We need the cross member at the net end of a tilting table top's steel frame. Measure from the panel's net edge, the frame's panel-side face and the centre line.

- Two side tubes, 50 mm deep, start 28 mm from the net edge. Their inner faces are 1,485 mm apart, and this member ties them together.
- Two rails, 15 mm wide and 30 mm deep, end 58 mm from the net edge, centred 552.5 mm either side. They carry the member.
- A hollow rail, 50 mm wide and 10 mm deep, ends at the same 58 mm on the centre line. When the top is folded, the net edge is at the bottom, and rain in this rail must run out.
- Folded, the trolley's posts pass behind, so stay within 14 mm of the panel-side face.

A player may lean on the middle of the edge with 300 N. The top pivots 496 mm from the net edge and is lifted by hand 874 mm beyond the pivot. It is too heavy to lift, so weight at this end is welcome. It lives outdoors. 20,000 a year.

The member is a beam between the two rails, 1,105 mm apart, in only 14 mm of depth. I use S235 rectangular tube, 30 mm wide and 10 mm deep, which leaves 4 mm to the posts. It is sawn to 1,485 mm, welded between the side tubes and powder coated with the frame.

The wall is 2 mm. With 300 N in the middle the moment is 83 N m and the stress about 215 MPa, before the panel takes any share. That is just inside the steel's 235 MPa. A 1.2 mm wall would reach about 295 MPa.

The thicker wall also adds 0.6 kg, 453 mm beyond the pivot, which takes about 3 N off the lift.

One 4 mm hole goes through both narrow sides at mid-length. It meets the open end of the centre rail, so water runs straight through when the top is folded.

The part in CadQuery (millimetres):

```python
"""Net rail. It runs along z from one sawn end; its width (x) and depth (y) are centred on the origin."""

import cadquery as cq

WIDTH = 1525
HEAVY_WALL, TUBE_R = 2, 2.5  # tube wall and outside corner radius
APRON_W = 20
FLAT_H = 10
NET_RAIL_W = 30
VENT_D = 4
LENGTH = WIDTH - 2 * APRON_W

bore = (
    cq.Workplane("XY")
    .rect(NET_RAIL_W - 2 * HEAVY_WALL, FLAT_H - 2 * HEAVY_WALL)
    .extrude(LENGTH)
    .edges("|Z")
    .fillet(TUBE_R - HEAVY_WALL)
)
vent = (
    cq.Workplane("YZ")
    .center(0, WIDTH / 2 - APRON_W)
    .circle(VENT_D / 2)
    .extrude(NET_RAIL_W / 2, both=True)
)

result = (
    cq.Workplane("XY")
    .rect(NET_RAIL_W, FLAT_H)
    .extrude(LENGTH)
    .edges("|Z")
    .fillet(TUBE_R)
    .cut(bore)
    .cut(vent)
)
```
